A suction pool cleaner moves over a vinyl liner in short jerks. This part surrounds its round head, keeps the suction close to the floor and guides the cleaner along walls, so it must turn freely on the head.

Heights are from the floor, radii from the head's upright axis. The head's wall has radius 76 mm from 10.8 to 14.2 mm up. Below it is a bead of radius 78.5 mm with a chamfered lower edge. Above it, from 14.2 mm, two tabs of the same radius, 15 mm wide, sit on the flanks. The head's own foot and inlet lie inside radius 74 mm.

At least 0.84 l/s of water enters at floor level, with leaves, mostly from the front. Overall width may be 230 mm. Owners may take the part off by hand. Chlorine and sun; 60,000 pieces a year.

It has to stretch over the bead, yield at walls and spare the liner, so it is moulded in TPU of Shore A 70.

The bore has radius 76.3 mm, 0.3 mm clear of the head. Passing the 78.5 mm bead stretches it by 2.9%. The 3 mm lip then lies between bead and tabs with 0.1 to 0.3 mm of clearance on either side, and turns.

The hem sits on the floor except at three arches. The front one is 150 mm wide and 6 mm high, and two at the rear quarters are 98 by 3.5 mm. Together they open about 1,200 mm², so 0.84 l/s enters at 0.7 m/s. Three skids keep the wide front arch from sagging shut.

The nose reaches radius 119 mm and rises from hem to rim, so that it rides up on obstacles. Its top is dished to a 1.8 mm floor, with five ribs across it for stiffness. It measures about 212 × 204 mm, so it stays under 230 mm whichever way it turns.

CAD program (CadQuery, mm):

```python
"""Skirt."""

import math
import cadquery as cq

BASE_R = 76
SKIRT_PLAN = [(0, 119, 104), (25, 119, 104), (43, 118.5, 104.5), (57, 114.5, 104.5), (72, 107, 103.5), (87, 100, 100.5), (100, 95, 97), (115, 92, 94), (135, 90.5, 93), (158, 90.5, 93), (180, 90.5, 93)]
SKIRT_BOWL = [(0, 0), (4.5, 0.12), (7.5, 0.55), (10, 0.9), (12, 1)]  # height, and how far the wall has gone from hem to rim
SKIRT_T, SKIRT_RING_R, SKIRT_TOP, SKIRT_RIM_Z = 3, 86, 13.9, 12
SKIRT_LEDGE_R, DISH_R, DISH_Z, DISH_T = 89.5, 97, 8, 1.8
DISH_X0, DISH_X1 = -24, 50
RIB_PITCH, RIB_COUNT, RIB_T = 29, 5, 2.2
REAR_ARCHES = [(140, 98, 3.5), (-140, 98, 3.5)]  # bearing, width and height
NOSE_ARCH, SKIDS = (0, 150, 6), 3  # the intake under the nose, and the skids that hold it open
SKIRT_PLAY = 0.3  # Shore A 70; it is drawn over the head's bead, and then turns freely
SKIRT_UNDER = SKIRT_TOP - SKIRT_T


def section(points, plane="XZ"):
    """A closed outline through the corners given."""
    return cq.Workplane(plane).polyline(points).close()


def turned(points, plane="XZ"):
    """A section revolved round the Z axis."""
    return section(points, plane).revolve(360, (0, 0, 0), (0, 1, 0))


def plan(half, z):
    """A smooth outline at height z, from its half on the +y side, nose first."""
    points = [*half, *[(x, -y) for x, y in half[-2:0:-1]]]
    spline = cq.Edge.makeSpline([cq.Vector(x, y, z) for x, y in points], periodic=True)
    return cq.Wire.assembleEdges([spline])


def polar(r, bearing):
    return r * math.cos(math.radians(bearing)), r * math.sin(math.radians(bearing))


def across(bearing, distance=0):
    """An upright plane that faces outward at a bearing."""
    return cq.Plane((*polar(distance, bearing), 0), (*polar(1, bearing + 90), 0), (*polar(1, bearing), 0))


def skirt_plan(z, radius):
    """An outline of the skirt at height z; radius works its distance out from the rim's and the hem's."""
    return plan([polar(radius(rim, hem), bearing) for bearing, rim, hem in SKIRT_PLAN], z)


def loft(outlines):
    return cq.Workplane(obj=cq.Solid.makeLoft(outlines))


def dish_floor(drop):
    """All that lies above the dish's floor, which falls from the ledge round the ring, and rises from the nose to the flanks."""
    run = (DISH_R - SKIRT_LEDGE_R) / (SKIRT_RIM_Z - DISH_Z)
    above = section([(DISH_X0, SKIRT_RIM_Z - 0.5 - drop), (DISH_X1, DISH_Z - drop), (130, DISH_Z - drop), (130, 20), (DISH_X0 - 1, 20)]).extrude(130, both=True)
    ledge = turned([(0, DISH_Z - 1 - drop), (DISH_R + run, DISH_Z - 1 - drop), (SKIRT_LEDGE_R - run, SKIRT_RIM_Z + 1 - drop), (SKIRT_LEDGE_R - run, 21), (0, 21)], "YZ")
    return above.cut(ledge)


def hem_arches():
    """Where the hem lifts off the floor and lets water and debris in: under the nose, and at both rear quarters."""
    arches = []
    for bearing, width, height in (NOSE_ARCH, *REAR_ARCHES):
        half = [(width / 2 + 1.5, -0.5), (width * 0.42, height * 0.55), (width / 4, height * 0.97)]
        arches.append(
            cq.Workplane(across(bearing, 60))
            .spline([*half, (0, height), *[(-x, z) for x, z in half[::-1]]])
            .lineTo(-width / 2 - 1.5, -2)
            .lineTo(width / 2 + 1.5, -2)
            .close()
            .extrude(65)
        )
    return arches


def skirt_radii(bearing):
    """The radii of rim and hem at a bearing."""
    low, high = next(pair for pair in zip(SKIRT_PLAN, SKIRT_PLAN[1:]) if abs(bearing) <= pair[1][0])
    return [a + (b - a) * (abs(bearing) - low[0]) / (high[0] - low[0]) for a, b in zip(low[1:], high[1:])]


def skirt_rib(bearing, corners, foot_t, top_t):
    """A radial rib, so thick at the floor and at the skirt's top."""
    side = cq.Plane((0, 0, 0), (*polar(1, bearing), 0), (*polar(1, bearing - 90), 0))
    taper = section([(-foot_t / 2, -1), (foot_t / 2, -1), (top_t / 2, SKIRT_TOP), (-top_t / 2, SKIRT_TOP)], across(bearing)).extrude(130)
    return section(corners, side).extrude(RIB_T, both=True).intersect(taper)


def make_skirt():
    bore, inner_r = BASE_R + SKIRT_PLAY, SKIRT_RING_R - SKIRT_T
    dish = loft([
        skirt_plan(DISH_Z - 0.5, lambda rim, hem: rim - max(rim - hem, 4) - SKIRT_T - 1.5),
        skirt_plan(SKIRT_RIM_Z + 0.5, lambda rim, hem: rim - 1),
    ]).intersect(dish_floor(0))
    hollow = loft([
        skirt_plan(-0.5, lambda rim, hem: hem - SKIRT_T),
        skirt_plan(SKIRT_RIM_Z - SKIRT_T, lambda rim, hem: min(hem - 0.5, rim) - SKIRT_T),
    ]).cut(dish_floor(DISH_T))
    skirt = loft([skirt_plan(z, lambda rim, hem: hem + (rim - hem) * share) for z, share in SKIRT_BOWL]).cut(dish)
    # ring round the head
    ring = turned([(0, 1), (SKIRT_RING_R + 0.3, 1), (SKIRT_RING_R, SKIRT_TOP), (0, SKIRT_TOP)])
    skirt = skirt.union(ring.edges(">Z").fillet(1.5))
    # ribs across the dish
    for bearing in [RIB_PITCH * (k - RIB_COUNT // 2) for k in range(RIB_COUNT)]:
        rim, hem = skirt_radii(bearing)
        corners = [(SKIRT_RING_R, DISH_Z - 1), (hem, DISH_Z - 1), (rim - 2, SKIRT_RIM_Z - 0.3), (SKIRT_RING_R, SKIRT_RIM_Z - 0.2)]
        skirt = skirt.union(skirt_rib(bearing, corners, RIB_T + 0.6, RIB_T))
    # underside, and the bore with its lead-in
    skirt = skirt.cut(turned([(0, -1), (inner_r + 0.3, -1), (inner_r, SKIRT_UNDER), (bore, SKIRT_UNDER), (bore, SKIRT_TOP - 0.8), (bore + 0.8, SKIRT_TOP), (0, SKIRT_TOP)]))
    for tool in [hollow, *hem_arches()]:
        skirt = skirt.cut(tool)
    # skids under the nose's ribs
    for bearing in [RIB_PITCH * (k - SKIDS // 2) for k in range(SKIDS)]:
        _, hem = skirt_radii(bearing)
        corners = [(SKIRT_LEDGE_R + 2, 0), (hem, 0), (hem + 5, 3), (hem + 9, SKIRT_RIM_Z - 2), (DISH_R, DISH_Z - 1), (SKIRT_LEDGE_R - 1, SKIRT_UNDER)]
        skirt = skirt.union(skirt_rib(bearing, corners, RIB_T, RIB_T + 0.6))
    return skirt


result = make_skirt()
```
